The face of a wired control panel needs a tidy skin round its keys, 2,000 a year. The plastic top is flat over 157 x 121 mm; positions are from its centre. Rubber keys of 7 mm stand 2 mm proud: eleven at y = -30, 12 mm apart from x = -60 to 60; three at y = 21 (x = -53, -41, -29); two at x = -13 (y = 44, 32); and eight at x = 11 and 56 (y = 44, 32, 20, 8). Four more, 14 x 7 mm, are at (-50, 8), (-22, 8), (-36, -14) and (36, -14). A lamp shines through a 3 mm hole 10 mm below each of the eleven. A clear window, 45 x 26 x 0.5 mm, is stuck on at (-41, 39). Sweaty fingers press the keys all day, and none may stick.

A skin that only covers and frames needs no stiffness of its own, so it is a PET film with adhesive on its back. PET stands up to sweat and wiping. The film is cut by laser: there are 40 openings, and a change of key layout then costs no tool.

It is 0.5 mm thick, like the display window, so the two lie flush. The keys still stand 1.5 mm above it.

Each key hole is 0.6 mm larger than its key, which leaves 0.3 mm all round. That takes up a slightly crooked application without a key catching on the edge. The window's opening is 45.4 x 26.4 mm, with 0.2 mm all round, as nothing moves there.

The outline is 155 x 119 mm. It stops about 1 mm short of the flat's edge, so the film never bends over the rounded border, where it would start to peel.

The part in CadQuery (millimetres):

```python
"""Overlay."""

import cadquery as cq

PANEL_L = 164
PANEL_W = 128
DISPLAY_AT, DISPLAY = (-41, 39), (40, 21)
PLACE_KEYS = [(12 * k, -30) for k in range(-5, 6)]
ROUND_KEYS = PLACE_KEYS + [(-53, 21), (-41, 21), (-29, 21), (-13, 44), (-13, 32)] + [(x, y) for x in (11, 56) for y in (44, 32, 20, 8)]
LONG_KEYS, KEY_D, KEY_L = [(-50, 8), (-22, 8), (-36, -14), (36, -14)], 7, 14
PLACE_LAMPS = [(x, y - 10) for x, y in PLACE_KEYS]
OVERLAY_T = 0.5
INSET = 4.5
PLAY = 0.6


def slots(spots, length, width, depth, r):
    return cq.Workplane("XY").pushPoints(spots).rect(length, width).extrude(depth).edges("|Z").fillet(r)


overlay = (
    cq.Workplane("XY")
    .box(PANEL_L - 2 * INSET, PANEL_W - 2 * INSET, OVERLAY_T, centered=(True, True, False))
    .edges("|Z")
    .fillet(5 - INSET)
    .faces(">Z")
    .workplane(origin=(0, 0, 0))
    .pushPoints(ROUND_KEYS)
    .hole(KEY_D + PLAY)
    .pushPoints(PLACE_LAMPS)
    .hole(3)
    .cut(slots(LONG_KEYS, KEY_L + PLAY, KEY_D + PLAY, OVERLAY_T, 2))
    .cut(slots([DISPLAY_AT], DISPLAY[0] + 5.4, DISPLAY[1] + 5.4, OVERLAY_T, 1))
)

result = overlay
```
